- Open shelf for bowls at the end of a kitchen island; carries 150 N.
- Datum: the middle of the cabinet wall's face, at the shelf's underside; x points away from the wall.
- Wall: 18 mm board, 476 mm wide. The shelf is fixed to it at home with a screwdriver, and no fitting may show from above.
- Posts: axes at x = 217, y = ±242 mm. Each has eight reeds of 13 mm radius on a 31 mm radius, with a crest facing along x, along y and along each diagonal.
- A 5 mm pin sticks out 8 mm from each post's crest on the diagonal towards the shelf, centred on the underside's level.
- A 2 mm wood band is glued to the straight open edges later.
- The shelf may not pass y = ±235 mm, where a door swings.
- 600 a year.

Spread evenly, the 150 N acts about 108 mm from the wall, and the pins bear at about 183 mm. With the wall joint reckoned as a hinge, the two pins take 150 × 108 / 183 = 89 N, about 44 N each, and the wall takes the other 61 N. The span is short, so 18 mm veneered MDF is stiff enough. It is routed to shape, and the holes in its edge are bored in a jig.

The blank measures 215 × 456 mm; with the bands it comes to 217 × 460 and stays clear of the door. The outer corners are cut to the reeds with 0.8 mm of play, so the shelf fills the space between the posts without rubbing them.

Round seats, 18 mm wide and 2.5 mm deep, let the pins sink half into the underside, where they hardly show.

At the wall, two 8 mm dowels at y = ±108 carry the weight, and two cam locks at ±140 draw the joint tight. The cams are let in 14 mm from below, which leaves 4 mm above them and a clean top face. An 8 mm dowel in an 18 mm edge leaves 5 mm on each side.

The model, in FreeCAD:

```python
"""End shelf."""

import math
import FreeCAD as App
import Part
from FreeCAD import Vector

BOARD = 18
POST_X, POST_Y = 457, 242
REEDS = 8
REED_R = 13
REED_AT = 31
POST_R = REED_AT + REED_R
BAY = 480
SHELF_W = 460
END_SHELF_L = POST_X - BAY / 2
EDGING_T = 2
SCRIBE, SCRIBE_R = 0.8, 6  # play between an end shelf and the reeds
PEG_D = 5
PEG_L = 16
DOWEL_D = 8
DOWEL_L = 30
DOWEL_FACE = 12
DOWEL_EDGE = DOWEL_L - DOWEL_FACE
FIX_Y = 140
DOWEL_Y = 108
CAM_D = 15
CAM_DEPTH = 14
CAM_AT = 34
BOTH = (1, -1)


def polar(r, angle):
    return Vector(r * math.cos(angle), r * math.sin(angle), 0)


def reeded_section(play, valley):
    """Reeds around a post, with a rounded valley between each two."""
    reed = REED_R + play
    half = math.pi / REEDS
    # centre of a valley's arc, and the point where it touches the reed on +x
    valley_at = REED_AT * math.cos(half) + math.sqrt((reed + valley) ** 2 - (REED_AT * math.sin(half)) ** 2)
    v = polar(valley_at, half)
    t = reed / (reed + valley)
    tx, ty = REED_AT + t * (v.x - REED_AT), t * v.y
    touch_r, touch_a = math.hypot(tx, ty), math.atan2(ty, tx)

    edges = []
    start = polar(touch_r, -touch_a)
    for i in range(REEDS):
        a = 2 * half * i
        touch = polar(touch_r, a + touch_a)
        end = polar(touch_r, a + 2 * half - touch_a)
        edges.append(Part.Arc(start, polar(REED_AT + reed, a), touch).toShape())
        edges.append(Part.Arc(touch, polar(valley_at - valley, a + half), end).toShape())
        start = end
    return Part.Face(Part.Wire(edges))


width = SHELF_W - 2 * EDGING_T
shelf = Part.makeBox(END_SHELF_L - EDGING_T, width, BOARD, Vector(0, -width / 2, 0))

# Its outer corners are scribed to the reeds of two posts.
post = reeded_section(SCRIBE, SCRIBE_R).extrude(Vector(0, 0, BOARD))
for j in BOTH:
    shelf = shelf.cut(post.translated(Vector(END_SHELF_L, j * POST_Y, 0)))

inward = Vector(1, 0, 0)
seat = POST_R / math.sqrt(2)

for j in BOTH:
    # cams
    shelf = shelf.cut(Part.makeCylinder(CAM_D / 2, CAM_DEPTH, Vector(CAM_AT, j * FIX_Y, 0)))
    # cam pins
    shelf = shelf.cut(Part.makeCylinder(8 / 2, CAM_AT, Vector(0, j * FIX_Y, BOARD / 2), inward))
    # divider dowels
    shelf = shelf.cut(
        Part.makeCylinder(DOWEL_D / 2, DOWEL_EDGE + 1, Vector(0, j * DOWEL_Y, BOARD / 2), inward)
    )
    # pin seats
    shelf = shelf.cut(
        Part.makeCylinder((PEG_L + 2) / 2, PEG_D / 2, Vector(END_SHELF_L - seat, j * (POST_Y - seat), 0))
    )

result = shelf
Part.show(result)
```
